Inside a slim telescopic strut on a prosthetic ankle, this part keeps the two halves in line while a coil spring of 3.0 mm outside diameter works within it, with a force under 2 N. Taking the lower pin as datum, the guide stands in a 4.05 mm seat from 2.5 to 5.5 mm; the upper pin moves between 70 and 118 mm at every step, and with it slides a barrel of 4.1 mm bore, open at 62.2 mm and closed at 2.2 mm below the upper pin. It runs dry in dust, and 25 are needed a year.

The length has to suit both ends of the stroke. At 63 mm the guide's tip stands 65.5 mm from the lower pin. With the strut closed, that leaves about 2 mm to the barrel's end. Fully drawn out, 10 mm still overlap, two and a half diameters, so the barrel cannot tip off.

The outside is 4 mm, which gives 0.1 mm of play in the barrel and 0.05 mm for glue in the seat. The 3.2 mm bore lets the spring move and steadies it against buckling. That leaves a wall of only 0.4 mm, which dents and wears easily when soft, so I take drawn 420 stainless tube and harden it to 48 HRC. It needs only facing, a 0.2 mm chamfer outside at each end, and a 0.1 mm chamfer in each mouth of the bore. The spring reaches on into the barrel, and at each stroke its coils would scrape over a sharp upper rim. The lower mouth gets the same chamfer, so that the guide can be glued in either way up. At each end 0.1 mm of flat face remains.

The part in build123d (millimetres):

```python
"""Strut guide. Its lower end is z = 0, which lies 2.5 mm above the lower pin."""

from math import atan2, cos, degrees, dist, radians, sin, tan
from build123d import *

BARREL_EDGE = 0.2
GUIDE_D = 4
GUIDE_BORE = 3.2
BORE_EDGE = 0.1  # chamfer in both mouths of the bore: the spring's coils slide over the upper one
GUIDE_LONG = 63


def step(start, angle, length):
    return (start[0] + length * cos(radians(angle)), start[1] + length * sin(radians(angle)))


def heading(a, b):
    return degrees(atan2(b[1] - a[1], b[0] - a[0]))


def chain(arcs):
    """A face from (start, middle, end) arcs, joined by straight lines."""
    edges = []
    for (start, middle, end), following in zip(arcs, arcs[1:] + arcs[:1]):
        if dist(start, end) > 1e-6:
            edges.append(Edge.make_three_point_arc(start, middle, end))
        if dist(end, following[0]) > 1e-6:
            edges.append(Edge.make_line(end, following[0]))
    face = Face(Wire(edges))
    return face if face.normal_at().Z > 0 else -face


def rounded_corners(corners):
    arcs = []
    for k, (x, y, *radius) in enumerate(corners):
        radius = abs(radius[0]) if radius else 0
        before, after = heading(corners[k - 1], (x, y)), heading((x, y), corners[(k + 1) % len(corners)])
        turn = (after - before + 180) % 360 - 180
        back, square = radius * tan(radians(abs(turn) / 2)), 90 if turn > 0 else -90
        start = step((x, y), before, -back)
        middle = step(step(start, before + square, radius), before + turn / 2 - square, radius)
        arcs.append((start, middle, step((x, y), after, back)))
    return arcs


def outline(*corners):
    """A polygon of corners (x, y) or (x, y, radius)."""
    return chain(rounded_corners(corners))


def turned(profile, mode=Mode.ADD):
    """Revolves corners (radius, z) about Z."""
    return revolve(Plane.XZ * outline(*profile), Axis.Z, mode=mode)


def tube_profile(outer, inner, low, high, chamfer=0.0):
    if not chamfer:
        return [(inner / 2, low), (outer / 2, low), (outer / 2, high), (inner / 2, high)]
    return [(inner / 2, low), (outer / 2 - chamfer, low), (outer / 2, low + chamfer), (outer / 2, high - chamfer), (outer / 2 - chamfer, high), (inner / 2, high)]


outer = GUIDE_D
inner = GUIDE_BORE
long = GUIDE_LONG
chamfer = BARREL_EDGE
mouth = inner / 2 + BORE_EDGE
bore = [(mouth, long), (inner / 2, long - BORE_EDGE), (inner / 2, BORE_EDGE), (mouth, 0)]

with BuildPart() as piece:
    turned(tube_profile(outer, inner, 0, long, chamfer)[1:-1] + bore)

result = piece.part
```
